The thumb of our lab hand needs a gripping surface on its hard nylon tip. The tip will get a cylindrical seat of 6.8 mm radius about the link's own axis, and the nylon round it has a radius of about 7.8 mm. Measured along the link from its pivot, the seat can lie anywhere between 12 and 30 mm. It is centred 35° round from the palm side, and may span up to 120°, because the tendon is knotted in the back.

The surface must hold smooth things such as a plastic bottle, take a 20 N knock, and be easy to renew. Use is indoors and dry. We build 10 hands a year, one piece each.

Grip on smooth plastic asks for soft rubber, and for 10 a year a mould isn't worth having. I cut the pad flat from 1.5 mm natural rubber sheet and glue it round the seat.

On the 6.8 mm seat its outside comes to 8.3 mm, so it stands 0.5 mm proud of the nylon and touches the object first. The rest of its thickness is sunk, which protects the edge from being peeled.

It is 15 mm long, centred 21 mm from the pivot, and so runs from 13.5 to 28.5 mm. It wraps 100° of the seat, about 12 mm along the glued face, and stays clear of the knot. The corners are rounded to 4.5 mm, since a square corner is where a glued pad starts to lift.

The model, in CadQuery:

```python
"""Thumb pad."""

import math
import cadquery as cq

THUMB_PAD = dict(seat=6.8, thick=1.5, at=21, length=15, wrap=100, turn=-35, corner=4.5)


def pad_shape(seat, thick, at, length, wrap, turn, corner, grow=0, out=0):
    """A strip of sheet with round corners, laid round a link's z."""
    wrap = wrap + 2 * math.degrees(grow / seat)
    return (
        cq.Workplane("XZ")
        .moveTo(seat + (thick + out) / 2, at)
        .rect(thick + out, length + 2 * grow)
        .revolve(wrap, (0, 0, 0), (0, 1, 0))
        .edges("%LINE and #Z")
        .fillet(corner + grow)
        .rotate((0, 0, 0), (0, 0, 1), turn - 90 - wrap / 2)
    )


result = pad_shape(**THUMB_PAD)
```
